In a flameproof robot the battery lies in a steel drum under the main housing. Both poles go up into the housing through one bought, potted bushing. This part joins the two rooms and holds that bushing. Heights are from the floor's upper face.

- The housing floor is 5 mm thick, with an 8 mm rib on top where the part passes.
- The drum is 254 mm across with a 2 mm wall. Its outside crown is 14 mm below the datum, straight under the part.
- The bushing has an M25 x 1.5 thread 16 mm long under a hexagonal collar, 30 mm across flats, then a 22 mm body. It reaches 26 mm below the collar.
- The thread is the flame path between the rooms. Each room is tested at 1.2 MPa.
- Both passages must be gas-tight for good.
- One per robot, 100 a year.

Two steel walls have to be joined gas-tight, so this is a plain steel sleeve welded to both. It is turned from S235.

Its top is level with the rib, 8 mm above the datum, where the bushing's collar seats. The drum's inside crown is 16 mm below the datum and falls away another 1.1 mm at the sleeve's edge. The sleeve therefore goes down to 18 mm, to reach through the wall all round. That makes it 26 mm long.

M25 x 1.5 runs right through, so all 16 mm of the bushing's thread engage, more than ten turns. The test pressure pushes on it with only π/4 × 25² × 1.2 = 590 N. An outside diameter of 33 mm leaves 4 mm of wall outside the thread for the welds, and 1 mm of flat seat beyond the collar's flats. The collar's corners, 34.6 mm across, reach 0.8 mm past the sleeve, so any weld round the top must be ground flush with the seat. The welds also draw the thread in, so an M25 x 1.5 tap is run through it again after welding.

CAD program (FreeCAD, mm):

```python
"""Neck. Joins drum and housing, and takes the battery's bushing. z = 0 is its lower end, 18 below the floor's upper face."""

import FreeCAD as App
import Part
from FreeCAD import Vector

LEAD = 0.5  # chamfer on the outer edge at the top
NECK_D = 33
NECK_L = 26
NECK_THREAD = 25

thread = NECK_THREAD
d = NECK_D
length = NECK_L

boss = Part.makeCylinder(d / 2, length)
boss = boss.makeChamfer(LEAD, [e for e in boss.Edges if abs(e.CenterOfMass.z - length) < 1e-4])
boss = boss.cut(Part.makeCylinder(thread / 2, length + 2, Vector(0, 0, -1)))

result = boss
Part.show(result)
```
